Pressing this key sets a burette's display to zero. It sits on top of the instrument, where drips land.

Heights are from the housing's flat top, all parts centred on one axis:
- Bezel: oval opening 26.4 x 17.4 mm, top at 4.0 mm. Underneath, an oval recess of 28.4 x 19.4 mm ends at 2.9 mm.
- Foam seal on the housing: 2 mm thick when free, oval opening 20 x 11 mm. It has to return the key and keep drips out.
- Housing hole: 3.7 mm.
- Switch button: top at -6.7 mm, 0.3 mm travel, 2.5 N. It must not be touched at rest.
- The key must not come out through the bezel or rattle.
- Gloved fingers; dilute acid, base and alcohol.
- 10,000 a year.

The key is a shallow oval cap with a stem, moulded in PP for the splashes and parted at its flange.

The cap is 26 × 17 mm, 0.2 mm clear of the bezel all round, and stands 0.3 mm proud of it so that a gloved finger finds it. A flange 1 mm wider all round stops under the bezel at 2.9 mm.

The cap is hollow, leaving a 0.9 mm rim whose edge stands at 1.4 mm. It therefore sinks 0.6 mm into the foam at rest. That pushes the flange against the bezel, stops rattling and closes the path for drips around the stem hole.

The stem starts at 3.4 mm across and tapers slightly for draft. It ends at -6.4 mm, 0.3 mm above the button, so the full stroke is 0.6 mm. The rim is then still 0.8 mm above the housing, and the switch is the stop.

CAD program (FreeCAD, mm):

```python
"""Clear key."""

from math import radians, tan

import FreeCAD as App
import Part
from FreeCAD import Vector

DRAFT = 0.7
KEY_FREE = 0.3  # between a key's stem and its switch
CLEAR_OVAL = (13, 8.5)
KEY_SEAL_T = 1.4
STEM_D = 3.4
CLEAR_FLANGE = (2.1, 2.9)
SWITCH_H, SHELF_DROP = 4.3, 11


def post(d, start, end, draft):
    """A round post along z, d at its start and narrowing by its draft."""
    length = abs(end - start)
    end_r = d / 2 - length * tan(radians(draft))
    return Part.makeCone(d / 2, end_r, length, Vector(0, 0, start), Vector(0, 0, end - start))


def oval(size, start, end):
    """An elliptic post, with its half axes."""
    edge = Part.Ellipse(Vector(0, 0, start), *size).toShape()
    return Part.Face(Part.Wire([edge])).extrude(Vector(0, 0, end - start))


part = oval([a + 1 for a in CLEAR_OVAL], *CLEAR_FLANGE)
part = part.fuse(oval(CLEAR_OVAL, KEY_SEAL_T, KEY_SEAL_T + 2.9)).removeSplitter()
top_edges = [e for e in part.Edges if e.CenterOfMass.z > KEY_SEAL_T + 2.9 - 0.01]
part = part.makeFillet(0.8, top_edges)
part = part.cut(oval([a - 0.9 for a in CLEAR_OVAL], 0, KEY_SEAL_T + 1.4))
part = part.fuse(post(STEM_D, KEY_SEAL_T + 1.6, SWITCH_H + KEY_FREE - SHELF_DROP, DRAFT))

result = part.removeSplitter()
Part.show(result)
```
